At the top of the pump's column sits a 45 × 68 × 12 mm ball bearing that catches the shaft sideways if magnetic levitation fails. Its outer ring must be held so that it neither lifts nor spins when a shaft at 27,000 rpm lands in it. Please design the part that holds it.

The bearing's outer ring reaches in to 30.5 mm from the axis and stands 0.1 mm above the column's top face. That face is flat from 34 to 47 mm radius and has four M3 threads at 39.5 mm radius, 90° apart. Nothing may touch the bearing's shield or inner ring.

Above turns the hollow rotor. Its inside is a cone, 51.5 mm in radius level with the column's face and 46.6 mm at 5 mm higher; screw heads must clear it too. Lengthwise landing loads go elsewhere. Purge nitrogen flows past, and corrosive exhaust can follow if it stops. 500 a year.

Because the bearing stands 0.1 mm proud, a flat ring is enough: the screws draw it onto the outer ring before it can rest on the column. It needs no step, so it is simply laser-cut from 2 mm sheet.

The 62 mm hole sets what it touches. It covers the outer ring from 31 to 34 mm radius and stays 0.5 mm outside that ring's inner edge, so shield and inner ring run free.

The outside is 90 mm. That keeps it on the column's flat, which ends at 47 mm radius, and about 3 mm from the rotor's cone. M3 heads on top reach 42.3 mm radius and also clear the cone by about 3 mm. Four 3.4 mm holes match the threads.

Stainless 304 needs no plating here, which suits a thin part with cut edges that exhaust may reach.

CAD program (build123d, mm):

```python
"""Upper retainer. Its underside, which bears on the outer ring, is at z = 0; COLUMN_Z, the column's top face, counts from the pump's underside."""

from math import cos, radians, sin
from build123d import *

COLUMN_Z = 274
RETAINER_T = 2
UPPER_LIP_R = 31
DOWN = (0, 0, -1)


def polar(r, angle, z=0):
    return r * cos(radians(angle)), r * sin(radians(angle)), z


def circle(r, count, z, start=0):
    return [polar(r, start + 360 * i / count, z) for i in range(count)]


def plain(places, along, d, depth, **more):
    return dict(holes=places, along=along, d=d, depth=depth, **more)


def tapped(places, along, size, length, depth=None, pitch=None, **more):
    pitch = pitch or {3: 0.5, 4: 0.7, 5: 0.8, 6: 1, 8: 1.25, 10: 1.5, 12: 1.75}[size]
    return plain(places, along, round(size - pitch, 1), depth or length + 3 * pitch,
                 tap=size, tap_depth=length, pitch=pitch, **more)


UPPER_RETAINER_TAPS = tapped(circle(39.5, 4, COLUMN_Z), DOWN, 3, 7)
UPPER_RETAINER = (UPPER_LIP_R, 45, UPPER_RETAINER_TAPS)
RETAINER_HOLE_D = 3.4


def make_retainer(inner, outer, taps):
    with BuildPart() as retainer:
        with BuildSketch():
            Circle(outer)
            Circle(inner, mode=Mode.SUBTRACT)
            with Locations(*[p[:2] for p in taps["holes"]]):
                Circle(RETAINER_HOLE_D / 2, mode=Mode.SUBTRACT)
        extrude(amount=RETAINER_T)
    return retainer.part


result = make_retainer(*UPPER_RETAINER)
```
